A sealed servo needs a lower cover that also holds its control board and takes the board's heat. Heights count from the cover's underside, x and y from the output axis.
- Case above: joint at z 16.5, outline 64.2 x 34, R5, centred at x 14.8. It has a 1 mm seal cord (groove 1.3 wide, centred 1.55 inside the outline and passing inside the screws, 2.95 from their axes), M3 threads 6.5 deep at (-13.7, ±13.4), (23.7, ±14), (43.3, ±13.4), and 2 mm dowels standing 2.5 proud at (11, ±13).
- M3 x 10 cap screws with 0.7 mm spring washers enter from below; nothing may project past the outline.
- Board: 58 x 27.8 x 1.6, notched round screws and dowels, underside at z 6, M2 screws at (-5.5, ±11) and (33.5, ±11). Pins reach 1.8 below it.
- Power transistors at (18, -2.5) shed heat through a soft pad, 8 x 11 x 1.
- Motor: 22 across at x 29.95, down to z 12.3.
- IP67, outdoors. Make 500 a year.

The cover must seal, carry a board and conduct heat, so it is milled from 6061-T6 and anodised.

A full-outline rim, 3.7 mm thick, meets the seal and takes the six screws. Below it the tub is drawn in by 1.2 mm and scalloped at R3.25, so the screw heads sit under the rim within the outline. With 0.7 mm washers, M3 x 10 screws reach 5.6 mm into the threads.

The board rests on ledges at z 6. Wells beneath it go down to a 1.5 mm floor and clear the pins. Between the wells an 11 mm wide bar is left standing under the transistors. A shallow recess in it keeps the pad in place and leaves a 0.8 mm gap, so the 1 mm pad is pressed by a fifth.

A round relief, 22.4 mm across and down to z 11.5, trims the middle screw bosses to clear the motor's end.

The model, in CadQuery:

```python
"""Bottom case."""

from math import radians, tan
import cadquery as cq

BODY_L, BODY_W, BODY_R = 64.2, 34, 5
CENTRE_X = 14.8
COVER_L, COVER_CHAMFER = 61.8, 0.4  # set in alike all round, so 31.6 wide
SCALLOP_R, SCALLOP_BLEND = 3.25, 3
RIM_Z = 12.8
JOINT_Z = 16.5
EDGE_BREAK = 0.2
SEAM_CHAMFER = 0.15
END_X = CENTRE_X - BODY_L / 2
CORNER_INSET, MID_SCREW_X, MID_SCREW_Y, CASE_HOLE_D = 3.6, 23.7, 14, 3.2
CASE_SCREWS = [(x, side * y) for x, y in ((END_X + CORNER_INSET, BODY_W / 2 - CORNER_INSET), (MID_SCREW_X, MID_SCREW_Y),
                                          (END_X + BODY_L - CORNER_INSET, BODY_W / 2 - CORNER_INSET)) for side in (-1, 1)]
WALL = 2.7
POCKET_R = 3.2
FLOOR_T = 1.5
COVER_BOSS_R = 4.6
DOWEL_BOSS_R = 2.1
DOWEL_L = 5
DOWEL_SLIP_D = 2.03
CASE_DOWELS = [(11, side * 13) for side in (-1, 1)]
BOARD_TAP = (2, 4.1, 1.6, 4.8, 140)
DOWEL_SLIP = (DOWEL_SLIP_D, DOWEL_L / 2 + 0.3, 1.8, DOWEL_L / 2 + 0.9, 180)
BACKLASH = 0.02
CLOSE_BACKLASH = 0.01
MOTOR_PINION, FIRST_WHEEL = (0.3, 14, 0.4, BACKLASH), (0.3, 76, -0.4, BACKLASH)
FIRST_PINION, SECOND_WHEEL = (0.4, 15, 0.4, BACKLASH), (0.4, 52, -0.4, BACKLASH)
SECOND_PINION, THIRD_WHEEL = (0.5, 12, 0.4, CLOSE_BACKLASH), (0.5, 39, -0.4, CLOSE_BACKLASH)
THIRD_PINION, OUTPUT_WHEEL = (0.6, 12, 0.4, CLOSE_BACKLASH), (0.6, 45, -0.4, CLOSE_BACKLASH)
THIRD_X = THIRD_PINION[0] * (THIRD_PINION[1] + OUTPUT_WHEEL[1]) / 2
SECOND_X = THIRD_X + SECOND_PINION[0] * (SECOND_PINION[1] + THIRD_WHEEL[1]) / 2
FIRST_X = SECOND_X - FIRST_PINION[0] * (FIRST_PINION[1] + SECOND_WHEEL[1]) / 2
MOTOR_X = FIRST_X + MOTOR_PINION[0] * (MOTOR_PINION[1] + FIRST_WHEEL[1]) / 2
MOTOR_BORE_D = 22.2
MOTOR_RELIEF_Z = 11.5
POT_PLAY = 0.1
BOARD_Z = 6
BOARD_SCREWS = [(x, side * 11) for x in (-5.5, 33.5) for side in (-1, 1)]
WELL_W, CROSS_WELL_X, CROSS_WELL_L = 16.6, 2.6, 10
DRIVER_AT, HEAT_BAR_W, HEAT_BAR_Z = (18, -2.5), 11, 5.6
PAD_W = 8
PAD_L = 11
PAD_R = 3
PAD_GAP = 0.8
PAD_PLAY = 0.15


def level(z):
    return cq.Workplane("XY", origin=(0, 0, z))


def blind_hole(d, depth, core_d, core_depth, point, lead=EDGE_BREAK):
    """The room of a tapped or reamed hole, with its lead-in and the drilled end below it."""
    tip = core_depth + (core_d / 2 / tan(radians(point / 2)) if point < 180 else 0)
    return (
        cq.Workplane("XZ")
        .polyline([(0, 0), (0, -tip), (core_d / 2, -core_depth), (core_d / 2, -depth), (d / 2, -depth), (d / 2, -lead), (d / 2 + lead, 0)])
        .close()
        .revolve(360, (0, 0, 0), (0, 1, 0))
    )


def rounded_plan(length, width, radius, x=CENTRE_X, y=0):
    return cq.Sketch().push([(x, y)]).rect(length, width).reset().vertices().fillet(radius).reset()


def notched_plan(inset, screw_r, blend, dowel_r=0):
    """The body's outline drawn in by inset, passing inside the six screws and, if asked, the dowels."""
    plan = rounded_plan(BODY_L - 2 * inset, BODY_W - 2 * inset, 1)
    plan = plan.push(CASE_SCREWS).circle(screw_r, mode="s").reset()
    if dowel_r:
        plan = plan.push(CASE_DOWELS).circle(dowel_r, mode="s").reset()
    return plan.clean().reset().vertices().fillet(blend).reset()


def cover_plan():
    return notched_plan((BODY_L - COVER_L) / 2, SCALLOP_R, SCALLOP_BLEND)


def room_plan():
    return notched_plan(WALL, COVER_BOSS_R, POCKET_R, DOWEL_BOSS_R)


def well_plans():
    """The wells under the board, on both sides of the bar that takes the motor driver's heat."""
    start, end = END_X + WALL, END_X + BODY_L - WALL
    near, far = DRIVER_AT[0] - HEAT_BAR_W / 2, DRIVER_AT[0] + HEAT_BAR_W / 2
    deep = [rounded_plan(b - a, WELL_W, POCKET_R, (a + b) / 2) for a, b in ((start, near), (far, end))]
    deep.append(rounded_plan(CROSS_WELL_L, BODY_W - 2 * WALL, POCKET_R, CROSS_WELL_X))
    return rounded_plan(end - start, WELL_W, POCKET_R), deep


def pad_recess_plan():
    return rounded_plan(PAD_W + 2 * PAD_PLAY, PAD_L + 2 * PAD_PLAY, PAD_R + PAD_PLAY, *DRIVER_AT)


shallow, deep = well_plans()
cover = level(0).placeSketch(cover_plan()).extrude(RIM_Z).faces("<Z").edges().chamfer(COVER_CHAMFER)
body = (
    level(RIM_Z)
    .center(CENTRE_X, 0)
    .box(BODY_L, BODY_W, JOINT_Z - RIM_Z, centered=(True, True, False))
    .edges("|Z")
    .fillet(BODY_R)
    .faces(">Z")
    .edges()
    .chamfer(SEAM_CHAMFER)
)
case = cover.union(body)
case = case.cut(level(RIM_Z).pushPoints(CASE_SCREWS).circle(CASE_HOLE_D / 2).extrude(JOINT_Z - RIM_Z))

# Board room with its ledges, heat bar and motor relief
for plan, floor in (
    (room_plan(), BOARD_Z),
    (shallow, HEAT_BAR_Z),
    *((well, FLOOR_T) for well in deep),
    (pad_recess_plan(), BOARD_Z - PAD_GAP),
):
    case = case.cut(level(floor).placeSketch(plan).extrude(JOINT_Z - floor))
case = case.cut(
    level(MOTOR_RELIEF_Z).center(MOTOR_X, 0).circle(MOTOR_BORE_D / 2 + POT_PLAY).extrude(JOINT_Z - MOTOR_RELIEF_Z)
)

board_tap = blind_hole(*BOARD_TAP, EDGE_BREAK / 2)
for x, y in BOARD_SCREWS:
    case = case.cut(board_tap.translate((x, y, BOARD_Z)))
dowel_slip = blind_hole(*DOWEL_SLIP)
for x, y in CASE_DOWELS:
    case = case.cut(dowel_slip.translate((x, y, JOINT_Z)))

result = case
```
